Needed: 400 a year, two per machine, to hold a lift's servo motor on its drive plate. The motor stands on top and slides to tension a toothed belt that runs underneath.

- Four M6 × 30 screws go down through the motor's 10 mm flange and slots in the 12 mm plate, at the corners of a 63.6 mm square round the motor's axis
- Each part serves the two screws on one side of the belt and moves with them by 5 mm
- Below the plate, a pulley flange of 43 mm diameter turns on the motor's axis, and the belt's upper edge runs 7 mm under the plate; the belt's back passes 3 mm beside the nearest screws
- The belt pulls sideways with about 500 N
- The fitter turns the screws from above and can't hold a spanner below

Loose nuts would spin with no spanner on them. One bar with two M6 threads, 63.6 mm apart, can't turn, and it follows the motor along the slots.

The belt leaves 7 mm under the plate, so the bar is 6 mm thick. That gives a thread as long as the screw's diameter and keeps 1 mm over the belt. The screws come 2 mm out of the bar, so they end 1 mm lower than the belt's upper edge, but 3 mm to its side. Its width is 12 mm: the inner edge then lies 25.8 mm from the motor's axis, 4.3 mm clear of the pulley's flange. A length of 76 mm leaves about 6 mm beyond each thread's centre.

The sideways pull is held by friction under four tightened screws, which is ample for 500 N, so plain S235 will do. The bar is laser cut, drilled, tapped and zinc plated.

The part in build123d (millimetres):

```python
"""Servo nut bar. The origin is the middle of its underside, 31.8 mm beside the motor's axis; its top lies against the plate."""

import math
from typing import NamedTuple
from build123d import *

SERVO_PCD = 90
NUT_BAR_W = 12
NUT_BAR_T = 6
PITCH = {3: 0.5, 4: 0.7, 5: 0.8, 6: 1, 8: 1.25, 10: 1.5, 12: 1.75, 16: 2}
POINT = math.tan(math.radians(20))  # of a 140 degree drill


class Holes(NamedTuple):
    """Like holes that enter one face. With a pitch they are tapped, to their depth."""
    face: Plane
    at: list
    d: float
    depth: float
    pitch: float = 0
    blind: bool = False
    sink: tuple = ()  # counterbore: diameter, depth
    cone: float = 0  # 90 degree countersink
    reamed: bool = False

    @property
    def drill(self):
        return round(round((self.d - self.pitch) * 10 + 0.01) / 10, 1)

    @property
    def drilled(self):
        return self.depth + 3 * self.pitch * self.blind

    def seats(self, frame=Location()):
        """Where the screws' heads bear."""
        return [frame * self.face.location * Pos(x, y, -self.sink[1] if self.sink else 0) for x, y in self.at]


def top(z):
    return Plane.XY.offset(z)


def ring_of(pcd, count, phase=0):
    return [(pcd / 2 * math.cos(a), pcd / 2 * math.sin(a)) for a in (math.radians(phase + 360 * k / count) for k in range(count))]


def tapped(face, at, screw, depth, blind=False, pitch=0):
    return Holes(face, at, screw, depth, pitch or PITCH[screw], blind)


def half_section(points):
    """Half a turned piece's section, from its (radius, z) corners."""
    with BuildSketch(Plane.XZ) as sketch:
        with BuildLine():
            Polyline(*points, close=True)
        make_face()
    return sketch.sketch


def drill(*groups):
    """Cuts the holes into the part that is being built."""
    for h in groups:
        r, core = h.d / 2, h.drill / 2
        mouth = [(h.sink[0] / 2, 0), (h.sink[0] / 2, -h.sink[1]), (r, -h.sink[1])] if h.sink else [(h.cone / 2, 0), (r, r - h.cone / 2)] if h.cone else [(r, 0)]
        run_out = [(core, -h.depth), (core, -h.drilled)] if h.blind and h.pitch else []
        with BuildPart() as cutter:
            revolve(half_section([(0, 0), *mouth, (r, -h.depth), *run_out, (0, -h.drilled - core * POINT * h.blind)]), Axis.Z)
        with Locations(*[h.face.location * Pos(x, y) for x, y in h.at]):
            add(cutter.part, mode=Mode.SUBTRACT)


def slab(w, h, z0, z1, r=0, at=(0, 0), mode=Mode.ADD, plane=Plane.XY):
    """A block with rounded corners from z0 to z1 over the plane, in the part that is being built."""
    with BuildSketch(plane.offset(z0)) as sketch:
        with Locations(at):
            RectangleRounded(w, h, r) if r else Rectangle(w, h)
    extrude(sketch.sketch, z1 - z0, dir=plane.z_dir, mode=mode)


def plate(w, h, t, r, *holes, at=(0, 0)):
    with BuildPart() as part:
        slab(w, h, 0, t, r, at)
        drill(*holes)
    return part.part


def servo_pattern():
    return ring_of(SERVO_PCD, 4, 45)


def nut_bar_holes():
    return [tapped(top(NUT_BAR_T), [(x, 0) for x, _ in servo_pattern()[:2]], 6, NUT_BAR_T)]


result = plate(76, NUT_BAR_W, NUT_BAR_T, 2, *nut_bar_holes())
```
